The traction motor turns 90° each way with the steering, and its leads turn with it. Something on top must hold them so that no pull reaches their terminals.

Take the centre of the brake's flat top, on the steering axis, as the origin. The top has a radius of 64 mm and two M4 threads at x = 42, y = ±24. An encoder of 29 mm radius stands in the middle. Its plug points along x, from 14 to 26 mm high, and ends at x = 39; its 6 mm lead then rises at x = 62.

Four more leads come down plumb at about x = 76, side by side at a pitch of 11 mm: three of 10 mm at y = -11, 0 and 11, and one of 6 mm at y = 22. Allow for a tug of 100 N. One per truck, 60 a year, in a dry hall.

The leads need a wall to lie against, just beyond the brake's edge. I bend it from 3 mm S235, 68 wide: a base on the brake and an upright 34 high whose outer face is at x = 71. A 10 mm lead at x = 76 then just touches it.

The encoder's lead rises inside the upright, with 3 mm between them. The base starts at x = 32, which clears the encoder by 3 mm, and it lies below the plug.

Six 6 mm holes at a pitch of 11 mm stand 22 mm up. They fall between the leads, so each lead gets a tie through the holes on either side. A tug of 100 N there bends the foot of the upright by 100 x 22 / (68 x 3² / 6) = 22 MPa if it pulls level. Straight up along the lead, it bends the base at its screws by 100 x (76 - 42) / ((68 - 2 x 4.5) x 3² / 6) = 38 MPa. S235 yields at 235 MPa.

It is laser-cut, bent once and zinc plated.

The part in CadQuery (millimetres):

```python
"""Lead holder. Stands on the brake; the motor's leads are tied to its upright, so that no pull reaches their studs and plugs."""

import cadquery as cq

SIDES = (1, -1)
CLEAR = {3: 3.4, 4: 4.5, 5: 5.5, 6: 6.6, 8: 9, 10: 11, 12: 13.5, 20: 22}  # clearance holes, ISO 273
HOLDER_X, HOLDER_T, HOLDER_H, HOLDER_SCREWS = 71, 3, 34, [(42, s * 24) for s in SIDES]  # the leads' holder turns with the motor

inside = 3  # radius of the bend
outside = inside + HOLDER_T

holder = (
    cq.Workplane("XZ")
    .moveTo(32, 0)
    .lineTo(HOLDER_X - outside, 0)
    .tangentArcPoint((HOLDER_X, outside), relative=False)
    .lineTo(HOLDER_X, HOLDER_H)
    .lineTo(HOLDER_X - HOLDER_T, HOLDER_H)
    .lineTo(HOLDER_X - HOLDER_T, outside)
    .tangentArcPoint((HOLDER_X - outside, HOLDER_T), relative=False)
    .lineTo(32, HOLDER_T)
    .close()
    .extrude(34, both=True)
)

screws = cq.Workplane("XY").pushPoints(HOLDER_SCREWS).circle(CLEAR[4] / 2).extrude(4, both=True)
ties = (
    cq.Workplane("YZ", origin=(HOLDER_X, 0, 0))
    .pushPoints([(y, HOLDER_H - 12) for y in (-27.5, -16.5, -5.5, 5.5, 16.5, 27.5)])
    .circle(6 / 2)
    .extrude(4, both=True)
)  # for ties

result = holder.cut(screws).cut(ties)
```
